- Job in a 10 A, 250 V DC breaker: take current from the upper wire to the fixed contact, then lead the arc to the far side of a stack of splitter plates.
- Datum: F forward of the rail, U up from its centre.
- The wire enters from above, behind F26.5. An M5 screw presses from the front at U32.3, about 2.5 kN at full torque, and a clamping cage 8.8 mm wide inside surrounds the joint.
- The case's top wall is 1.3 mm thick and ends at U39; a finger must not reach the metal.
- A silver tip of 4.5 x 6 x 1 mm is brazed on at F23.2, its upper face at U24.7, and is struck from below.
- The last plate's face is at F3.7; the plates stand from U-10 to U6.2.
- The case's rear wall begins at F1.3.
- 1,000,000 a year, at low cost.

Terminal, contact seat and arc runner are at one potential. A single strip saves two joints and their resistance, and that serves the cost. It is stamped from 1.2 mm copper, 8 mm wide, and silvered. The width fits the 8.8 mm cage.

The upper end stops 0.1 mm below the case wall, out of a finger's reach. Below the terminal the strip turns level and forms a flat shelf for the tip. From there it slopes down at 45° to the rear and continues straight down beside the last plate, 0.9 mm away and almost to the plate's end. An arc root can run from the tip to the stack without crossing a gap.

All bends have a 1 mm inside radius and one axis, so the blank is a plain rectangle with hardly any scrap. At 9.6 mm² the strip stays cool at 10 A; the clamp, not the current, asks for the thickness.

CAD program (FreeCAD, mm):

```python
"""Fixed strip. Upper terminal, seat of the contact tip and rear arc runner in one.

X runs to the rear, so X = -F; Y = U; Z runs across, from the middle of the strip's width.
"""

import math

import FreeCAD as App
import Part
from FreeCAD import Vector

END = 39
WALL = 1.3
PLAY = 0.1
STRIP_T = 1.2
STRIP_W = 8
STRIP_R = 1
TONGUE = -27.2
SHELF = 25.3
TONGUE_END = END - WALL - PLAY  # behind the wall, out of a finger's reach
FIXED_PATH = [(TONGUE, TONGUE_END), (TONGUE, SHELF), (-13.1, SHELF), (-2.2, SHELF - 11), (-2.2, -9.8)]


def band(path, thickness, radius):
    """The section of a strip bent along a centre line, with that inside radius."""
    middle = radius + thickness / 2

    def left(direction):
        """The step from the centre line to the face on its left."""
        return Vector(-direction.y, direction.x, 0).normalize() * (thickness / 2)

    points = [Vector(x, y, 0) for x, y in path]
    edges = []
    # up one face of the strip, across its end, and back along the other
    for line in (points, points[::-1]):
        at = line[0] + left(line[1] - line[0])
        for a, b, c in zip(line, line[1:], line[2:]):
            u = (b - a).normalize()
            v = (c - b).normalize()
            half = u.getAngle(v) / 2
            inward = (v - u).normalize()
            setback = middle * math.tan(half)
            start = b - u * setback + left(u)
            mid = b + inward * (middle / math.cos(half) - middle) + left(u + v)
            end = b + v * setback + left(v)
            edges.append(Part.LineSegment(at, start).toShape())
            edges.append(Part.Arc(start, mid, end).toShape())
            at = end
        side = left(line[-1] - line[-2])
        edges.append(Part.LineSegment(at, line[-1] + side).toShape())
        edges.append(Part.LineSegment(line[-1] + side, line[-1] - side).toShape())
    return Part.Face(Part.Wire(edges))


path = FIXED_PATH
thickness = STRIP_T
radius = STRIP_R
width = STRIP_W

section = band(path, thickness, radius).translated(Vector(0, 0, -width / 2))
piece = section.extrude(Vector(0, 0, width))

result = piece
Part.show(result)
```
